An artificial leg hangs from a plastic pelvic socket, and this part ties the hip joint to the socket's floor, into which it is bonded. The joint's flat mounting face leans 12° forward at the top, while the floor runs level to the rear, no more than 30 mm below the lower bolt. Two M8 bolts, 17 mm apart one above the other, clamp the part through steel sleeves that hold it 4 mm off the joint's face; a spigot on each sleeve, 11.97 mm in diameter and 3 mm long, enters the part. There is room for 50 mm of width and 105 mm of length to the rear. It carries a 100 kg wearer, taken as 1,000 N centred 70 mm behind the part's bolted front, in sweat, and 200 are needed a year.

The load sits well behind the bolts, so this is a bracket in bending: 1,000 N × 67 mm to the plate's middle is 67 N m. A strip 46 × 6 mm is cut by laser and bent by 78°, which makes the level seat meet the leaning face. The weakest section is at the lower bolt, where the spigot's counterbore leaves 34 mm of width: 67,000/203 = 330 MPa. That leaves aluminium little for fatigue, so I use 420 stainless at 40 HRC. Bare, it pits in sweat, and a pit at the lower bolt could start a crack, so the plate must be passivated and sealed in.

The bend has a 9 mm inside radius. Both bolt holes are 8.5 mm, counterbored 12.1 mm wide and 3.2 mm deep, so the spigots and not the bolts locate the hip. The 76 mm seat has nine 9 mm holes, through which the adhesive keys. They lie toward its rear end, where the bending moment has fallen. Hardening follows bending and drilling, and tumbling takes off the edges. Passivation comes last. In the socket, adhesive covers every bare face, and sealant goes under the sleeves and nuts and round the bolts, to keep sweat out.

CAD program (OpenSCAD, mm):

```openscad
// Lamination plate.
//
// Z runs up the joint's mounting face and Y to the rear, so the seat, level in use, falls by 12 degrees here.
// The origin lies 25 mm ahead of the mounting face and 190 mm below the lower bolt.

$fn = 96;
eps = 0.01;

SHIN_LEAN = 0.5;
ROTATOR_LEAN = 5.5;
THIGH_LEAN = 6;

MOUNT_FACE = -25;
BOLT_HEIGHTS = [190, 207];
SPIGOT_D = 12;
SPIGOT_LENGTH = 3;
LAMINATION_THICK = 6;
LAMINATION_WIDTH = 46;
LAMINATION_UPRIGHT = 37;
LAMINATION_SEAT = 76;
LAMINATION_BEND = 9;
LAMINATION_FACE = MOUNT_FACE - 4;
LAMINATION_TOP = 220.5;
LAMINATION_ANGLE = 90 - SHIN_LEAN - ROTATOR_LEAN - THIGH_LEAN;
BEND_CENTRE = [LAMINATION_THICK + LAMINATION_BEND - LAMINATION_FACE, LAMINATION_TOP - LAMINATION_UPRIGHT];

// One side of the strip, from the top down, round the bend at radius r and out along the seat
function side(r) =
    let (steps = ceil($fn * LAMINATION_ANGLE / 360),
         fall = LAMINATION_ANGLE - 90,
         bend = [for (i = [0:steps])
             let (a = 180 + LAMINATION_ANGLE * i / steps)
             BEND_CENTRE + r * [cos(a), sin(a)]])
    concat([[BEND_CENTRE[0] - r, LAMINATION_TOP]],
           bend,
           [bend[steps] + LAMINATION_SEAT * [cos(fall), sin(fall)]]);

function reversed(points) = [for (i = [len(points) - 1:-1:0]) points[i]];

// Extrudes a strip of even thickness along its run of straights and bends.
module leaf() {
    rotate([90, 0, 90])
        linear_extrude(LAMINATION_WIDTH, center = true)
            polygon(concat(side(LAMINATION_BEND + LAMINATION_THICK),
                           reversed(side(LAMINATION_BEND))));
}

// Places children on the upper face of the seat, with Y along it
module plate_seat() {
    translate([0, BEND_CENTRE[0], BEND_CENTRE[1]])
        rotate([LAMINATION_ANGLE - 90, 0, 0])
            translate([0, 0, -LAMINATION_BEND])
                children();
}

module drill(d, depth) {
    translate([0, 0, -eps])
        cylinder(d = d, h = depth + eps);
}

module lamination_holes() {
    for (u = BOLT_HEIGHTS)
        translate([0, -LAMINATION_FACE, u])
            rotate([-90, 0, 0]) {
                drill(8.5, 7);
                drill(SPIGOT_D + 0.1, SPIGOT_LENGTH + 0.2);
            }
}

module lamination_key_holes() {
    plate_seat()
        for (x = [-13.5, 0, 13.5], y = [38, 52, 66])
            translate([x, y, 0])
                rotate([180, 0, 0])
                    drill(9, 7);
}

difference() {
    leaf();
    lamination_holes();
    lamination_key_holes();
}
```
